- Place: between a starter's rope reel and the toothed cam above it, on one axis. It softens the jolt when the engine comes up on compression.
- The reel turns anticlockwise, seen from the cam's side, and runs ahead of the cam by up to 180°. A stop then takes over.
- Torque at 180°: at least 0.9 N m.
- Room: round bosses of up to 7.8 mm radius, inside a bore of 10.9 mm radius; 19.1 mm high from the reel's floor to the cam.
- Reel seat: a slot 2.3 mm wide and 3.5 mm high on the floor, parallel to a radius and 2.5 mm to its left. It runs from 12 mm out to 17 mm.
- Cam seat: an axial hole of 2.3 mm, 4.1 mm long, starting at 19.1 mm height. Its mouth is countersunk to 3.9 mm, 0.8 mm deep. It lies 9.5 mm along that radius and 2.4 mm to its right.
- Life: 5,000 pulls. 50,000 springs a year.

Half a turn at about 1 N m in a ring 3.1 mm wide suits a torsion coil. Spring-steel wire of 2 mm, wound at 19 mm mean diameter with 8 turns, has 206,000 × 16 / (64 × 19 × 8) = 339 N mm a radian. That is about 1.05 N m at the stop.

The bending stress is then about 1,340 MPa, and about 1,450 MPa on the inside of the coil, where the curve raises it. That is high enough to make life finite. I estimate the order of 10,000 full twists. A pull can bring three or four, so 5,000 pulls are in doubt and still to be tested.

The coil is left-hand, so the pull winds it tighter. Its inside shrinks from 17 to 15.9 mm and just clears the bosses. Wound up and closed, it is 8.5 × 2 + 2 = 19.0 mm high, which just fits the room.

One end turns out into a radial foot for the reel's slot, the other up into an axial tip for the cam's hole. Both bend on a 2.5 mm radius. A CNC coiler forms it in one run; it is then stress relieved and blackened.

CAD program (CadQuery, mm):

```python
"""Damper spring. A radial foot for the reel, the coil in half turns, and an axial tip for the cam.

z = 0 lies 12.6 mm below the reel's floor; x is the radius from which both seats are placed.
"""

import cadquery as cq

REEL_Z = 23.5
FLANGE_T = 1.5
GROOVE_W = 9.4
REEL_FLOOR_Z = REEL_Z - FLANGE_T - GROOVE_W
WIRE_D = 2
COIL_R = 9.5
COIL_PITCH = 2.05
LEG_BEND_R = 2.5
TIP_LENGTH = 3.1
COIL_TURNS, FOOT_LENGTH = 8, 4
COIL_Z = REEL_FLOOR_Z + WIRE_D / 2 + 0.1

half_turn = cq.Wire.makeHelix(
    COIL_PITCH, COIL_PITCH / 2, COIL_R, center=cq.Vector(0, 0, COIL_Z), lefthand=True
).Edges()[0]
coil = [
    half_turn.moved(cq.Location(cq.Vector(0, 0, k * COIL_PITCH / 2), cq.Vector(0, 0, 1), 180 * k))
    for k in range(2 * COIL_TURNS)
]
start, back = coil[0].startPoint(), coil[0].tangentAt(0) * -1
end, onward = coil[-1].endPoint(), coil[-1].tangentAt(1)
outward = cq.Vector(1, 0, 0)
upward = onward.cross(outward)

heel_start = start + (outward + back) * LEG_BEND_R
foot_start = heel_start + outward * FOOT_LENGTH
knee_end = end + (upward + onward) * LEG_BEND_R

foot = cq.Edge.makeLine(foot_start, heel_start)
heel = cq.Edge.makeTangentArc(heel_start, outward * -1, start)
knee = cq.Edge.makeTangentArc(end, onward, knee_end)
tip = cq.Edge.makeLine(knee_end, knee_end + upward * TIP_LENGTH)
path = cq.Wire.assembleEdges([foot, heel, *coil, knee, tip])

result = (
    cq.Workplane(cq.Plane(origin=foot_start, xDir=(0, 0, -1), normal=outward))
    .circle(WIRE_D / 2)
    .sweep(path, isFrenet=True, transition="transformed")
)
```
